On a harvester's reel two spiders are fixed to a 20 mm shaft by 44 mm hubs whose facing ends are 1,074 mm apart. Something has to hold them at that distance if a set screw slips, and keep straw from winding tightly round the slender shaft; it will be centred by two rings of 30.8 mm outside diameter that fit on the shaft near each hub. Sideways knocks reach about 500 N, the reel turns at 38 rpm in wet, dusty crop, and the run is 400 a year.

A tube over the shaft keeps the straw off it and the spiders apart. It is sawn to 1,074 mm, so its ends bear on the two hubs. It can only push, so it stops a loose spider from sliding inward. Outward, the reel's four tine bars stop it: they run through both spiders and carry a collar outside each.

The bore is 31 mm, which leaves 0.1 mm round the centring rings. They are welded in just inside the ends. With a 1.5 mm wall the outside is 34 mm, so the surface that straw meets is 1.7 times as thick as the bare shaft and stays inside the hubs' 44 mm.

A 500 N knock presses on 153 mm2 of section, or about 3 MPa, so strength does not set the wall. Thicker tube would only add to the 1.3 kg that the reel's arms carry. S235 is enough. Both cuts must be square, since an end that is out of true would push one side of a hub. There are no holes or slots for straw to catch in.

The model, in OpenSCAD:

```openscad
// Reel tube.

$fn = 96;

eps = 0.01;

left_spider = -603;
right_spider = 483;

module ring(outside, bore) {
    difference() {
        circle(d = outside);
        circle(d = bore);
    }
}

module sleeve(outside, bore, length) {
    linear_extrude(height = length)
        ring(outside, bore);
}

sleeve(34, 31, right_spider - left_spider - 12);
```
